Fuse clips at the load end must carry 200 A and accept only class R fuses. Datum: the flat face of the copper strap that the clip bolts to with one M6 screw; depths are measured away from it.

The fuse's blade is 28.6 mm high and 4.8 mm thick, with its axis 25 mm deep, and is pushed in toward the strap. A class R blade has a notch 7.1 mm wide, open toward the strap and ending 3.2 mm past the axis. Class H blades have none and must not seat. A steel spring outside the clip, 22.3 mm between its flanks, presses both sides together at 22 mm depth with about 100 N each. The screw's nut is a loose plate, 11 x 16 x 6 mm, inside the clip; it has to hold itself while the screw is tightened.

The same unit has nine plain contacts for 4.8 mm blades, which may share tooling. We need 4,500 clips a year.

Shared tooling decides the form. With the nine plain contacts, one die makes 18,000 pieces a year, so the clip is the same stamped U, then drilled for a pin. It is half-hard ETP copper, 25 mm wide and 1.5 mm thick, silver plated.

Its two legs give 75 mm², or 2.7 A/mm²; across the pin's holes 61 mm² remain, or 3.3 A/mm². They meet the blade between 20 and 29 mm depth and flare to 10.8 mm at the mouth to guide it in. The rounded shoulders are 22 mm over, inside the spring's flanks. Below the back the legs close to 16.7 mm, and the nut plate, 19.4 mm over its corners, cannot turn.

The pin is 4 mm thick and lies 26 mm deep. It is fast in a 4 mm hole in one leg and free in a 5 mm hole in the other, so the legs can still spread. A notched blade passes it; a plain one stops 17 mm short of its seat.

The part in CadQuery (millimetres):

```python
"""Rejection clip."""

import cadquery as cq

SNUG6 = 6.2
JAW = 1.5
JAW_WIDE = 25
BLADE = 4.8
REJECT_AT, REJECT_D = 26, 4  # UL 4248-12 rejection pin


def fold(wide, thick, radius, *points):
    """Extrudes a bent section. The metal lies left of the points; radius is the inner radius of the bends."""
    path = [cq.Vector(*point) for point in points]
    lefts = [cq.Vector(0, 0, 1).cross(b - a).normalized() for a, b in zip(path, path[1:])]
    near, far, bends = [], [], []
    for i, p in enumerate(path):
        a, b = lefts[max(i - 1, 0)], lefts[min(i, len(lefts) - 1)]
        q, turn = p + (a + b) * (thick / (1 + a.dot(b))), a.cross(b).z
        near.append((p.x, p.y))
        far.append((q.x, q.y))
        if 0 < i < len(path) - 1:
            bends.append((p.x, p.y, radius + thick * (turn > 0)))
            bends.append((q.x, q.y, radius + thick * (turn < 0)))

    strip = cq.Workplane("XZ").polyline(near + far[::-1]).close().extrude(wide / 2, both=True)
    for x, z, r in bends:
        strip = strip.edges(cq.selectors.NearestToPointSelector((x, 0, z))).fillet(r)
    return strip


def u_strip(wide, thick, radius, hole, *leg):
    """A strip bent to a U that opens downward, with a hole in its back. The points run along the inside of one leg, from its tip."""
    strip = fold(wide, thick, radius, *[(-x, z) for x, z in leg], *reversed(leg))
    back = cq.Workplane("XY", origin=(0, 0, leg[-1][1] - thick))
    return strip.cut(back.circle(hole / 2).extrude(3 * thick))


def make_jaw():  # the U that the clip shares with the plain contacts
    return u_strip(JAW_WIDE, JAW, 2 * JAW, SNUG6, (BLADE / 2 + 3, -36), (BLADE / 2, -30), (BLADE / 2, -19), (11.45, -JAW))


reject = cq.Workplane("YZ", origin=(0, 0, -REJECT_AT))
clip = (
    make_jaw()
    .cut(reject.circle(REJECT_D / 2).extrude(-BLADE))
    .cut(reject.circle((REJECT_D + 1) / 2).extrude(BLADE))
)

result = clip
```
